A servo's case, 40.5 x 20 mm with R1.25 corners, needs its underside closed by a cover that comes off for repair. With the origin in the middle of the finished underside, the case's seam is at z 2 and its opening is 30 x 17.2 mm with R2 corners; four M2 screws at 35.4 x 15 mm, with heads 3.5 mm across and 1 mm high, pass up through the cover and must not stand proud. Inside, the motor's back reaches down to z 1.0 at x 6.85 and needs a 17.5 mm circle, a capacitor at x -7.4, y -6.4 needs a 5 mm circle, and wires of 0.9 mm cross between motor and board; dust must stay out, and 5,000 covers are made a year.

The motor leaves only 1 mm for floor and clearance, so the floor is 0.8 mm thick and clears it by 0.2. At that thickness I want metal: 6061-T6, milled from both sides and anodised.

The corners are cut back 1.2 mm. Each 1 mm screw head then lies 0.2 mm inside the underside and bears on 0.8 mm of plate. The cut-backs' inner corners have R2, which an ordinary cutter leaves.

A spigot 1.2 mm high enters the case with 0.04 mm of play a side; it locates the cover and lengthens the path for dust. Its outer edge has a 0.3 mm lead-in.

The motor's room, 17.7 mm across, and the capacitor's, 5.2 mm, both cut through the spigot. They leave at least 1.0 mm of outer wall.

The part in FreeCAD (millimetres):

```python
"""Bottom cover."""

import FreeCAD as App
import Part
from FreeCAD import Vector

CASE_L, CASE_W, CASE_R = 40.5, 20, 1.25
COVER_Z = 2
RELIEF_X, RELIEF_Y, RELIEF_Z = 15.5, 5.25, 1.2
RELIEF_R = 2  # inner corner of the cover's screw reliefs
LEAD_IN = 0.3
SCREW_PITCH = (35.4, 15)
SCREW_HOLE_D = 2.2
ROOM_L = 30
ROOM_R = 2
BOARD_ROOM_W = 17.2
RIM_W, RIM_H, RIM_PLAY, COVER_FLOOR = 0.8, 1.2, 0.04, 0.8

ARBOR_DISTANCE = 9.7
GEAR_MODULE, MOTOR_PINION_TEETH, FIRST_WHEEL_TEETH = 0.3, 8, 49
OUTPUT_X = -11.4
ARBOR_X = OUTPUT_X + ARBOR_DISTANCE
MOTOR_X = ARBOR_X + GEAR_MODULE * (MOTOR_PINION_TEETH + FIRST_WHEEL_TEETH) / 2
MOTOR_BORE_D = 17.1
MOTOR_MOUTH_D = MOTOR_BORE_D + 2 * LEAD_IN
BULK_X, BULK_Y, BULK_ROOM_D = -7.4, -6.4, 5.2  # the supply's capacitors, one on each face of the board, and the lower one's room in the cover
CASE_SCREWS = [(i * SCREW_PITCH[0] / 2, j * SCREW_PITCH[1] / 2) for i, j in ((-1, -1), (1, -1), (1, 1), (-1, 1))]


def centred_box(length, width, height, z=0):
    return Part.makeBox(length, width, height, Vector(-length / 2, -width / 2, z))


def upright_edges(shape):
    return [e for e in shape.Edges if e.BoundBox.ZLength > 0.1]


def rounded_box(length, width, radius, height, z):
    box = centred_box(length, width, height, z)
    return box.makeFillet(radius, upright_edges(box))


def rim_block(room_w):
    """The spigot that enters a room of this width."""
    block = rounded_box(ROOM_L - 2 * RIM_PLAY, room_w - 2 * RIM_PLAY, ROOM_R - RIM_PLAY, RIM_H, COVER_Z)
    top_edges = [e for e in block.Edges if e.BoundBox.ZMin > COVER_Z + RIM_H - 0.01]
    return block.makeChamfer(LEAD_IN, top_edges)


plate = rounded_box(CASE_L, CASE_W, CASE_R, COVER_Z - RELIEF_Z, RELIEF_Z)
for x, y in CASE_SCREWS:
    plate = plate.cut(Part.makeCylinder(SCREW_HOLE_D / 2, COVER_Z, Vector(x, y, 0)))

# Sole, cut back at the corners for the screw heads
sole = centred_box(CASE_L, 2 * RELIEF_Y, RELIEF_Z)
sole = sole.fuse(centred_box(2 * RELIEF_X, CASE_W, RELIEF_Z)).removeSplitter()
corners = [
    e for e in upright_edges(sole)
    if abs(e.CenterOfMass.x) < RELIEF_X + 0.01 and abs(e.CenterOfMass.y) < RELIEF_Y + 0.01
]
sole = sole.makeFillet(RELIEF_R, corners)

# Spigot, and the room for the wires, the motor's back and the capacitor
cover = plate.fuse(sole).fuse(rim_block(BOARD_ROOM_W)).removeSplitter()
room_h = COVER_Z + RIM_H
room = rounded_box(ROOM_L - 2 * RIM_W, BOARD_ROOM_W - 2 * RIM_W, ROOM_R, room_h, COVER_FLOOR)
room = room.fuse(Part.makeCylinder(MOTOR_MOUTH_D / 2, room_h, Vector(MOTOR_X, 0, COVER_FLOOR)))
room = room.fuse(Part.makeCylinder(BULK_ROOM_D / 2, room_h, Vector(BULK_X, BULK_Y, COVER_FLOOR)))
cover = cover.cut(room.removeSplitter()).removeSplitter()

result = cover
Part.show(result)
```
